- One half of a split clamp on an actuator's tube. The clamp is the fixed part of an adjustable travel stop.
- Datum: the tube's axis.
- Tube: 13 mm square, with corners rounded at 1.5; it must not be crushed or drilled.
- Opposite half: 6 mm thick along the tube, with M3 threads 9.5 to each side of the axis. Its parting face stops 0.5 short of the axis.
- Load: the actuator's full push of 160 N along the tube, when the stop is met.
- Room: a cover's wall stands 21 from the axis.
- Has to come off for service.
- Dry, covered position; 40 a year.

The clamp must grip by friction, since the tube may not be drilled. A cap that is flat in section can be cut by laser from 6 mm 5052 in one pass. Only its two screw holes are drilled, in a jig, because they run through the sheet's edge.

The pocket is 13.3 mm wide and 6 mm deep. A laser's cut can vary by 0.1 mm, so a pocket of 13 mm, which leaves no play on the tube, may jam on its sides and not seat. The opposite half's pocket is only 13 mm wide, so its designer is asked to widen it to 13.3 mm too. This half also stops 0.5 mm short of the axis, so 1 mm stays open between the two and the screws press on the tube, not on each other. At 500 N a screw and a friction of 0.15, the two gripping faces hold 2 × 0.15 × 1000 = 300 N, against 160.

Behind the pocket 5 mm of metal remain. The tube's flat ends 5 mm from the axis, so each screw pulls 4.5 mm outside it. With 3 mm of metal that would make 500 × 4.5 / (6 × 3² / 6) = 250 MPa there, and 5052-H32 yields at 160 to 195 MPa. With 5 mm it makes 500 × 4.5 / (6 × 5² / 6) = 90 MPa, or 140 MPa in the middle if the tube presses evenly over its whole flat, so the screws must still not be tightened much harder. The opposite half has only 3 mm behind its pocket, too little for these screws, so its designer is asked for 5 mm as well. The cap is 25 mm across and reaches 11.5 mm from the axis, still far inside the cover. Screws 16 mm long reach 4 mm into the opposite half's threads, which is enough for 500 N. The 3.4 mm holes leave only 1.3 mm to each face of the sheet, and 1.15 mm to the pocket, hence the jig.

CAD program (CadQuery, mm):

```python
"""Tube cap."""

import cadquery as cq

CLEAR_M3 = 3.4
TUBE = 13
CLAMP_THICK, CLAMP_WALL, CLAMP_EAR, CLAMP_SLIT = 6, 5, 6, 1  # a wall of 3 would yield at 500 N a screw
CLAMP_PLAY = 0.3  # across the tube, since a laser's cut can vary by 0.1
CAP_SCREW_Y = (TUBE + CLAMP_EAR) / 2

back, ear, slit = -TUBE / 2 - CLAMP_WALL, TUBE / 2 + CLAMP_EAR, -CLAMP_SLIT / 2

bore = (
    cq.Workplane("XY")
    .box(TUBE, TUBE + CLAMP_PLAY, CLAMP_THICK, centered=(True, True, False))
    .edges("|Z")
    .fillet(1)
)

screws = (
    cq.Workplane("YZ")
    .pushPoints([(way * CAP_SCREW_Y, CLAMP_THICK / 2) for way in (-1, 1)])
    .circle(CLEAR_M3 / 2)
    .extrude(back)
)

result = (
    cq.Workplane("XY", origin=(back, 0, 0))
    .box(slit - back, 2 * ear, CLAMP_THICK, centered=(False, True, False))
    .edges("|Z and <X")
    .fillet(1)
    .cut(bore)
    .cut(screws)
)
```
